- Where a drone's hatch meets the wing, the hatch stands higher than the wing's nose. A filler has to lead the air from one to the other.
- Datum: the wing's foremost line, on the aircraft's centre.
- Hatch: ASA, held by screws 55 and 335 mm in front of the datum. Its rear edge is 0.6 mm in front of the datum. Its crown is 17.5 mm above it, falling to about 7 mm at 68 mm to each side.
- Wing: painted plywood and wood; this piece sits on it. Its upper surface is 23.5 mm above the datum at 24 mm behind it.
- The hatch comes off often and must not catch. It slides 10 mm forward, then lifts; it goes back the same way, sliding aft toward this piece.
- Load: air at 25 m/s only. Sun to 70 °C, rain.
- 40 needed each year.

Air is the only load, so shape decides everything. The underside must copy the wing's nose and the top must continue the hatch, and both are curved. Sintered PA12 makes that directly; it is then filled and painted with the rest.

The piece is a solid wedge. At the front it is 136 mm wide and about 12.5 mm high in the middle. It narrows to 66 mm over about 23 mm of length, as the wing's surface rises to meet the hatch's line. About 2.5 mm of height remains at the rear edge, a small step that paint filler can soften.

Its lower edge starts 5 mm above the wing's foremost line. A 0.15 mm offset underneath leaves room for glue. In front, 1 mm of air separates it from the hatch. A gap of 0.3 mm would be enough in the cool, but not in the sun. From midway between its screws to its rear edge the hatch is about 195 mm long, and from 20 to 70 °C ASA grows by about 195 × 50 × 0.00009 = 0.9 mm. The structure under it makes up only some 0.2 mm of that, so the hatch comes about 0.7 mm nearer. It would close a gap of 0.3 mm and press on this piece; of 1 mm, about 0.3 mm is left.

The wider gap also sets the height of the lower edge. With the front face so far back, an edge only 3 mm above the wing's foremost line would be less than 0.1 mm thick. At 5 mm the wing has curved further away, and the edge is about 0.8 mm thick. At the front corners the hatch's line is still about 2 mm higher.

One point stays open, and this piece can't cure it. The wing's nose is only 0.6 mm from the hatch, so the hatch reaches it in the sun. The hatch's designer is asked to cut its rear edge back 0.4 mm. That would leave 1 mm to the wing in the cool and about 0.3 mm at 70 °C, and would widen the gap to this piece to 1.4 mm.

The model, in build123d:

```python
"""Wing fairing. Carries the hatch's rise on over the wing's nose.

x runs to the right, y forward, z up. The datum, the wing's foremost line, lies at y = 45, z = 136.55.
"""

import math
from bisect import bisect
from functools import cache
from itertools import accumulate
from build123d import *

SIDES = (1, -1)
BOND = 0.15  # glue line
SEAM = 0.3  # gap between neighbouring shells
HATCH_GROWTH = 0.7  # the hatch comes so much nearer in the sun
WING_Z, WING_TE, ROOT_CHORD = 469, -370, 415
EDGE = 1.3  # thickness of every trailing edge
NOSE_V, NOSE_RISE = 0.95, 0.04  # the nose lies at v = NOSE_V + NOSE_RISE * chord
CROWN = ((0.992, 0.12), (0.7, 0.218))  # handles of the upper curve, in chords
CHIN = ((0.78, 0), (0.92, 0), (0.9995, 0.012))  # start and handles of the lower curve, in chords
POD_Z = 350
POD_HALF = 130
POD_DRAFT = 3
KEEL = -102
COWL_Y = -365
POD_ROWS = (
    (COWL_Y + SEAM, 120, -101, 0, 123, 3.3, 5), (-280, 128, -104, 0, 127, 3.3, 5), (-210, POD_HALF, -104, 0, 136, 3.3, 4.5),
    (-50, POD_HALF, -104, 0, 172, 3.3, 3.2), (0, POD_HALF, -104, 0, 168, 3.3, 3), (45, POD_HALF, -104, 0, 154, 3.3, 2.9),
    (110, POD_HALF, -104, 0, 129, 3.3, 2.7), (190, POD_HALF, -104, 0, 114, 3.3, 2.6), (270, POD_HALF, -104, 0, 114, 3.3, 2.5),
    (430, POD_HALF, -104, 0, 129, 3.2, 2.3), (520, 127, -101, 0, 135, 2.9, 2.2), (620, 114, -94, 0, 125, 2.5, 2.1),
    (700, 90, -77, 0, 98, 2.3, 2), (750, 60, -52, 0, 64, 2, 2), (775, 32, -28, 0, 34, 2, 2), (784, 6, -5, 0, 6, 2, 2))
HATCH_Y = WING_TE + ROOT_CHORD + SEAM
SEAT_Z = WING_Z - POD_Z  # the wing's underside, above the pod's seam


def tan(degrees):
    return math.tan(math.radians(degrees))


def half_of(shape, plane, keep):
    """The largest solid on one side of a plane."""
    parts = shape.split(plane, keep)
    return max((s for part in (parts if isinstance(parts, list) else [parts]) for s in part.solids()), key=lambda s: s.volume)


def arch(y, half, mid, high, power, draft):
    """Half an outline across Y, from the widest line over the top (or under the bottom) and back to it."""
    lean = min(tan(draft) * abs(high), 0.6 * half)
    turns = [k * math.pi / 200 for k in range(201)]
    rise = [abs(math.sin(t)) ** (2 / power) if 0 < k < 200 else 0 for k, t in enumerate(turns)]
    fine = [((half - lean * r) * math.copysign(abs(math.cos(t)) ** (2 / power), math.cos(t)), mid + high * r) for t, r in zip(turns, rise)]
    run = [0, *accumulate(math.dist(a, b) for a, b in zip(fine, fine[1:]))]
    points = [fine[0]]
    for k in range(1, 16):
        i = bisect(run, s := run[-1] * k / 16) - 1
        points.append([a + (b - a) * (s - run[i]) / (run[i + 1] - run[i]) for a, b in zip(fine[i], fine[i + 1])])
    ways = [Vector(-lean, 0, way * high).normalized() * (run[-1] / 16) for way in SIDES]
    return Edge.make_spline([Vector(x, y, z) for x, z in (*points, fine[-1])], ways, parameters=list(range(17)), scale=False)


def ring(row, draft=0):
    y, half, bottom, mid, top, below, above = row
    return Wire([arch(y, half, mid, top - mid, above, draft), arch(y, half, mid, bottom - mid, below, draft)])


def faired(rows, count):
    """Rows at even steps, on curves that pass through the given ones and never overshoot them."""
    steps = [math.hypot(b[0] - a[0], max(abs(v - u) for u, v in zip(a[1:5], b[1:5]))) for a, b in zip(rows, rows[1:])]
    rates = [[(v - u) / h for u, v in zip(a, b)] for a, b, h in zip(rows, rows[1:], steps)]
    slopes = [rates[0], *([2 * p * q / (p + q) if p * q > 0 else 0 for p, q in zip(a, b)] for a, b in zip(rates, rates[1:])), rates[-1]]
    out = []
    for i in range(count):
        s, k = i * sum(steps) / (count - 1), 0
        while k < len(steps) - 1 and s > steps[k]:
            s, k = s - steps[k], k + 1
        t, h = s / steps[k], steps[k]
        out.append([(1 + 2 * t) * (1 - t) ** 2 * a + t * (1 - t) ** 2 * h * p + t * t * (3 - 2 * t) * b + t * t * (t - 1) * h * q
                    for a, b, p, q in zip(rows[k], rows[k + 1], slopes[k], slopes[k + 1])])
    return out


def inward(rows, wall, open_end):
    """The rows of the room inside a wall. It runs past the open end: -1 the rear, 1 the front, 0 both."""
    out = []
    for k, row in enumerate(rows):
        before, after = rows[max(k - 1, 0)], rows[min(k + 1, len(rows) - 1)]
        slope = [(b - a) / (after[0] - before[0]) for a, b in zip(before, after)]
        end = -1 if k == 0 else 1 if k == len(rows) - 1 else None
        shift = wall * slope[1] / math.hypot(1, slope[1]) if end is None else end * (0.5 if open_end in (0, end) else -wall)
        out.append([v + rate * shift + way * wall * math.hypot(1, rate) for v, rate, way in zip(row, slope, (0, -1, 1, 0, -1, 0, 0))])
    return out


def hull(rows, draft=0):
    return Solid.make_loft([ring(row, draft) for row in rows])


def centre_station(x):
    """Where a section stands: x, y of the trailing edge, z of the underside, and its chord."""
    return x, WING_TE, WING_Z, ROOT_CHORD


def station_plane(station):
    return Plane(station[:3], (0, 1, 0), (1, 0, 0))


def wing_curves(chord, inset):
    """The upper and the lower curve of a section, each as four control points from its rear end to the nose."""
    nose = (chord - inset, NOSE_V + NOSE_RISE * chord)
    (a, b), (c, d) = [(u * chord, NOSE_V + v * chord) for u, v in CROWN]
    tail = ((2.05 * inset - EDGE) * c / (d - EDGE), inset) if inset > 0 else (inset, EDGE - inset)
    upper = [tail, (c + 0.3 * inset, d - 1.1 * inset), (a - 1.2 * inset, b - 1.3 * inset), nose]
    lower = [(u * chord - back * inset, v * chord + up * inset) for (u, v), back, up in zip(CHIN, (0, 0.3, 1), (1, 1, 1.1))] + [nose]
    return upper, lower


def wing_face(chord, inset=0):
    upper, lower = wing_curves(chord, inset)
    flat = [upper[0], lower[0]] if inset > 0 else [upper[0], (inset, inset), lower[0]]
    return Face(Wire([Edge.make_bezier(*upper[::-1]), *Wire.make_polygon(flat, close=False).edges(), Edge.make_bezier(*lower)]))


def along_wing(section, station, x0, x1):
    """A straight loft between two stations of a section that follows from the chord."""
    return Solid.make_loft([station_plane(s) * section(s[3]).outer_wire() for s in (station(x0), station(x1))], ruled=True)


@cache
def pod_rows(wall=0):
    rows = faired(POD_ROWS, 56)
    return inward(rows, wall, -1) if wall else rows


@cache
def pod_half(side, wall=0):
    """The upper (1) or lower (-1) half of the pod, or of the room inside its wall. The belly has a flat keel."""
    half = half_of(hull(pod_rows(wall), POD_DRAFT), Plane.XY.offset(side * (SEAM / 2 - 0.05 * bool(wall))), Keep.TOP if side > 0 else Keep.BOTTOM)
    return half if side > 0 else half_of(half, Plane.XY.offset(KEEL + wall), Keep.TOP)


nose = SEAT_Z + NOSE_V + NOSE_RISE * ROOT_CHORD
front = HATCH_Y - HATCH_GROWTH
with BuildPart() as fairing:
    add(pod_half(1))
    with BuildSketch(Plane.XY.offset(nose + 5)):  # any lower, and the front edge gets too thin
        Polygon((-68, front), (-33, HATCH_Y - 24), (33, HATCH_Y - 24), (68, front), align=None)
    extrude(amount=100, mode=Mode.INTERSECT)
    add(Pos(0, 0, -POD_Z) * along_wing(lambda chord: wing_face(chord, -BOND), centre_station, -200, 200), mode=Mode.SUBTRACT)

result = fairing.part
```
